This gear takes the drive from an upright motor in a toy's leg, turns it through 90° and passes it on to a spur wheel.

Datum: where the motor's axis crosses the gear's own axis, z along the gear's axis.
- Motor pinion: module 0.5, 10 teeth, 6.2 mm across the tips and 4.05 at the roots. It covers 4.4 to 9.4 mm from the gear's axis. The motor's 2 mm shaft stands out of it and ends 4.0 mm from that axis.
- Reduction from the motor: 2.4:1.
- Driven spur wheel: module 0.5, 28 teeth, profile shift −0.3, axis 9.5 mm away, from z = 2.9 to 4.7.
- Steel pin, 2.0 mm, held at both ends. The bosses' faces lie at z = ±4.82.
- Motor: 0.7 mN·m at 10,500 rpm; 1.1 mN·m at its current limit.
- Greased, in a closed case.
- Quantity: 400,000 a year.

A reduction of 2.4 from 10 teeth needs 24. They stand on the face of a disc, between radii of 5.9 and 6.9 mm, where the pinion passes over them. The disc's face is at z = −3.3, 0.2 mm under the pinion's tips. The teeth rise to −2.25, which leaves about 0.2 mm to its roots.

The second step is a 10-tooth pinion on the same piece, from z = 2.3 to 4.65, with a shift of +0.3. This balances the driven wheel's −0.3, keeps the 9.5 mm spacing and thickens the small teeth. At the current limit they carry 1.1 × 2.4 / 2.5 = 1.1 N.

Between the two, a hub of 6.6 mm stays 1.1 mm clear of the motor pinion's end and 0.7 mm clear of the shaft's tip, and stops 0.6 mm before the driven wheel.

Acetal runs on the steel pin with grease alone, in a 2.15 mm bore. All teeth point the same way or run along the axis, so one core forms them and they stay true to each other. End play is 0.29 mm.

The part in CadQuery (millimetres):

```python
"""Crown gear."""

import math
import cadquery as cq

DRAFT = 0.8
MODULE = 0.5
PINION_Z = 10
CROWN_Z = 24
SHIFT = 0.3
BACKLASH = 0.1
SECOND_X = 4.7
RUN_BORE = 2.15


def tan(degrees):
    return math.tan(math.radians(degrees))


def toothed(count, shift, z0, z1):
    """An involute wheel, a tooth on +X."""
    pitch = MODULE * count / 2
    base = pitch * math.cos(math.radians(20))
    tip = pitch + MODULE * min(1 + shift, 1.2)
    root = pitch - MODULE * (1.25 - shift)

    def roll(r):
        return math.sqrt(max((r / base) ** 2 - 1, 0)) - math.acos(min(base / r, 1))

    def half(r):
        return (MODULE * (math.pi / 2 + 2 * shift * tan(20)) - BACKLASH / 2) / (2 * pitch) + roll(pitch) - roll(r)

    def at(r, way, n):
        a = 2 * math.pi * n / count + way * half(r)
        return (r * math.cos(a), r * math.sin(a))

    start = max(base, root)
    middle = (2 * start + tip) / 3
    outline = cq.Workplane("XY", origin=(0, 0, z0)).moveTo(*at(start, -1, 0))
    for k in range(count):
        outline = (
            outline.threePointArc(at(middle, -1, k), at(tip, -1, k))
            .lineTo(*at(tip, 1, k))
            .threePointArc(at(middle, 1, k), at(start, 1, k))
        )
        if root < start:
            outline = outline.lineTo(*at(root, 1, k)).lineTo(*at(root, -1, k + 1))
        outline = outline.lineTo(*at(start, -1, k + 1))
    return outline.close().extrude(z1 - z0)


def shaft_hole(z0, z1, d, wide=0.2, deep=0.3):
    return (
        cq.Workplane("XZ")
        .polyline([(0, z0), (d / 2 + wide, z0), (d / 2, z0 + deep), (d / 2, z1 - deep), (d / 2 + wide, z1), (0, z1)])
        .close()
        .revolve(360, (0, 0, 0), (0, 1, 0))
    )


def make_crown_gear():
    """Origin on the motor's axis."""
    root, inner, outer = -3.3, 5.9, 6.9
    rim = outer + 0.1
    shoulder = SECOND_X - 2.4
    neck = 6.6 / 2

    crown = (
        cq.Workplane("XZ")
        .polyline([
            (0, -SECOND_X),
            (rim, -SECOND_X),
            (rim, root),
            (neck, root),
            (neck - (shoulder - root) * tan(DRAFT), shoulder),
            (0, shoulder),
        ])
        .close()
        .revolve(360, (0, 0, 0), (0, 1, 0))
        .union(toothed(PINION_Z, SHIFT, shoulder, SECOND_X - 0.05))
    )

    sections = [
        cq.Wire.makePolygon(
            [(r, -foot, root - 0.1), (r, foot, root - 0.1), (r, land, top), (r, -land, top)],
            close=True,
        )
        for r, foot, land, top in ((inner, 0.46, 0.18, -2.25), (outer, 0.7, 0.07, -2.4))
    ]
    tooth = cq.Workplane(obj=cq.Solid.makeLoft(sections, True))
    for k in range(CROWN_Z):
        crown = crown.union(tooth.rotate((0, 0, 0), (0, 0, 1), 360 * k / CROWN_Z))

    return crown.cut(shaft_hole(-SECOND_X, SECOND_X - 0.05, RUN_BORE))


result = make_crown_gear()
```
